Design the piece that holds a hydraulic selector valve beside the head of an excavator grapple. The datum is the centre of the valve's underside, with y toward the head and z up.

The valve is 60 wide, 82 deep and 57 high. Its fixing face is the side at x = 30, with two M8 threads at y = 4, z = 17 and 41. The head offers a flat upright steel plate, 20 thick, whose face lies at y = 75.5. A 40 mm pin end stands 12 mm out of that plate at x = 6, z = 32.

The same piece carries an electrical receptacle, held by one M6 screw at about y = 52, z = 29, on the side away from the valve.

Valve and fittings weigh about 4 kg. Allow for 1 kN sideways at the valve's centre when a hose snags. It lives outdoors in mud. Yearly need: 150.

One flat plate can reach from the valve's side to the head, so nothing has to be bent. I laser-cut it from 10 mm S355 and weld its end square to the head's plate. It starts at x = 30 and so passes the pin end by 4 mm. A 6 mm fillet on that side would stand 2 mm in the pin's way, so there the weld is left out for 15 mm above and below the pin's centre.

The snagged hose bends it about its thin direction. At the root, 1 kN × 75.5 mm on a section 71 × 10 gives 64 MPa. For this the plate deepens from about 51 mm at the valve to 71 at the weld, with an R40 curve between. The gap in the weld leaves 41 mm of the root held on both sides; if that alone carried the load, it would see 110 MPa, still under a third of the steel's 355.

Two 9 mm holes pass the M8 bolts with some play for the weld's error. The receptacle's hole is tapped M6 in the plate, so no nut is needed behind it. The free corners are rounded to R10.

The part in CadQuery (millimetres):

```python
"""Valve bracket, drawn flat: x here is the brief's y, y is its z, and z = 0 is the valve's side at the brief's x = 30."""

import cadquery as cq

LIGHT = 10
THICK = 20
CHEEK_Y = 95
VALVE_SIZE, VALVE_AT = (60, 82, 57), (92, -190.5, 62)
VALVE_SCREWS, RECEPTACLE_AT = [(4, 41), (4, 17)], (52, 29)

root, tip, top = -VALVE_AT[1] - CHEEK_Y - THICK, -10, VALVE_SIZE[2]
bracket = (
    cq.Workplane("XY")
    .polyline([(tip, 4), (28, 4), (root, -14), (root, top), (tip, top - 2)])
    .close()
    .extrude(LIGHT)
    .edges("|Z and <X")
    .fillet(10)
    .edges(cq.selectors.NearestToPointSelector((28, 4, LIGHT / 2)))
    .fillet(40)
    .faces(">Z")
    .workplane(origin=(0, 0, LIGHT))
    .pushPoints(VALVE_SCREWS)
    .hole(9)
    .pushPoints([RECEPTACLE_AT])
    .hole(6)
)

result = bracket
```
